Below the brush of a facade washer, a shroud ends well short of the glass. This part carries on from there and holds a rubber lip that catches splashes.

- Length of the shroud: 1,100 mm.
- It is clamped on the brush side of the shroud's flat edge by M5 screws in a rail, at ±165, ±340 and ±500 mm from the middle. This row is the datum.
- The plane of that flat edge meets the glass 196 mm from the datum.
- The lip and its clamping strip, 25 mm wide, are held by seven M5 screws, 175 mm apart, 132.5 mm from the datum.
- Nothing rigid may come within 40 mm of the glass.
- Finger tips of the brush pass 7 mm above that flat edge.
- Load: spray and handling only. Weight hangs on a rope, so keep it low. 50 a year.

Both screw rows lie in one plane, so a flat sheet does the job with no bends. I take 5052 aluminium, which stands up to constant wetting, at 1.5 mm. It weighs 1,100 × 160 × 1.5 mm × 2.68 g/cm³ = 0.7 kg. The rail stiffens one long edge and the clamping strip the other.

The width is 160 mm: 15 mm outside the rail's screws, 132.5 mm between the rows and 12.5 mm beyond the lip's screws, which is half the strip's width. The free edge ends about 46 mm from the glass, measured square to it, so only rubber goes closer.

All thirteen holes are 5.5 mm, and the corners have a 2 mm radius. The laser cuts outline and holes together, so the two rows stay true to each other. Black powder coat finishes it.

The part in OpenSCAD (millimetres):

```openscad
// Apron.

$fn = 96;

shroud_l = 1100;
rail = 30;
corner = 2;
lower_screws = [-500, -340, -165, 165, 340, 500];
apron_w = 160;
apron_t = 1.5;
strip_w = 25;
guard_at = apron_w - strip_w / 2;
guard_screws = [-525 : 175 : 525];
clear_m5 = 5.5;  // ISO 273 clearance hole
eps = 0.01;

module rounded_rectangle(length, width, r) {
    offset(r = r)
        square([length - 2 * r, width - 2 * r], center = true);
}

module screw_holes(screws, thickness) {
    for (x = screws)
        translate([x, 0, -eps])
            cylinder(d = clear_m5, h = thickness + 2 * eps);
}

// Drawn round a row of screws, so far from one edge.
module strip(width, thickness, edge, screws) {
    difference() {
        linear_extrude(thickness)
            translate([0, width / 2 - edge])
                rounded_rectangle(shroud_l, width, corner);
        screw_holes(screws, thickness);
    }
}

module apron() {
    difference() {
        strip(apron_w, apron_t, rail / 2, lower_screws);
        translate([0, guard_at - rail / 2, 0])
            screw_holes(guard_screws, apron_t);
    }
}

apron();
```
